Background: a wheel hub gear of 24.5 to 1 with fixed planet pins, three planets a hub. Datum: the gear plate's face, z along the pins.

- Sun: 12 teeth, module 0.6, shift +0.3, from z 0 to 7.
- Ring, on the output: 63 teeth, module 0.8, shift +0.3, from z 8 to 17.
- Pins: 4 mm across, 20.4 mm from the hub's axis. A carrier closes the space at z 17.5.
- All three planets must mesh with sun and ring at once. For assembly the carrier has a 2.5 mm hole for a pin, 9 mm from each planet's axis toward the sun.
- Output torque: 5 N m rated, 12 peak, at 70 rpm.
- Packed with grease and sealed.
- Quantity: 720,000 a year, at low cost.

The centre distance and the ratio leave one answer: a wheel of 56 teeth at module 0.6 beside a pinion of 12 at module 0.8. Cut from bar, the pinion would end against the wheel with no room for a hob, and the two toothings would have to be phased on every piece. Pressed from powder, both come from one die in fixed phase, which suits 720,000 a year. The part is then sintered and hardened, and its bore ground to 4.06 mm.

At peak each pinion carries 12 / 3 / 0.0252 = 159 N, about 83 MPa at the tooth root over 8 mm of width. The wheel is 5.7 mm wide and the pinion 11.2, so the whole is 16.9 mm long, with 0.6 mm of end play.

Sun and ring teeth both divide by three, so all planets stand alike. A 2.5 mm hole, 9 mm off centre and clear of the pinion, takes the timing pin.

CAD program (CadQuery, mm):

```python
"""Planet, about its own axis; the gear plate's face lies at z = 52, and the sun toward -x. The timing hole points at the sun: pins through the carrier hold all three planets so until it is screwed down."""

import math
import cadquery as cq

PLANET = 56
PINION = 12
FAST_M = 0.6
SLOW_M = 0.8
SHIFT = 0.3
PLANET_BORE = 4.06
PLATE_Z = (47, 52)
CARRIER_Z = (69.5, 72.5)
TIMING_D = 2.5
TIMING_R = 9


def gear(teeth, module, shift, thinner, z0, z1):
    """Involute teeth of 20 degrees, one of them centred on x."""
    pitch, pressure = module * teeth / 2, math.radians(20)
    base = pitch * math.cos(pressure)
    tip, root = pitch + module * (1 + shift), pitch - module * (1.25 - shift)
    low = max(root, base)
    middle = low + 0.4 * (tip - low)

    def involute(a):
        return math.tan(a) - a

    def half(r):
        thickness = module * (math.pi / 2 + 2 * shift * math.tan(pressure)) - thinner
        return thickness / (2 * pitch) + involute(pressure) - involute(math.acos(min(base / r, 1)))

    def spot(r, way, k):
        angle = 2 * math.pi * k / teeth + way * half(r)
        return r * math.cos(angle), r * math.sin(angle)

    profile = cq.Workplane("XY", origin=(0, 0, z0)).moveTo(*spot(root, -1, 0))
    for k in range(teeth):
        if k > 0:
            profile = profile.lineTo(*spot(root, -1, k))
        if low > root:
            profile = profile.lineTo(*spot(low, -1, k))
        profile = (
            profile.threePointArc(spot(middle, -1, k), spot(tip, -1, k))
            .lineTo(*spot(tip, 1, k))
            .threePointArc(spot(middle, 1, k), spot(low, 1, k))
        )
        if low > root:
            profile = profile.lineTo(*spot(root, 1, k))
    return profile.close().extrude(z1 - z0)


PLANET_Z = (PLATE_Z[1] + 0.3, 58, CARRIER_Z[0] - 0.3)

wheel = gear(PLANET, FAST_M, -SHIFT, 0.06, PLANET_Z[0], PLANET_Z[1])
wheel = wheel.rotate((0, 0, 0), (0, 0, 1), 180 / PLANET)
pinion = gear(PINION, SLOW_M, SHIFT, 0.06, PLANET_Z[1], PLANET_Z[2])

holes = (
    cq.Workplane("XY", origin=(0, 0, 50))
    .circle(PLANET_BORE / 2)
    .moveTo(-TIMING_R, 0)
    .circle(TIMING_D / 2)
    .extrude(22)
)

result = wheel.union(pinion).cut(holes)
```
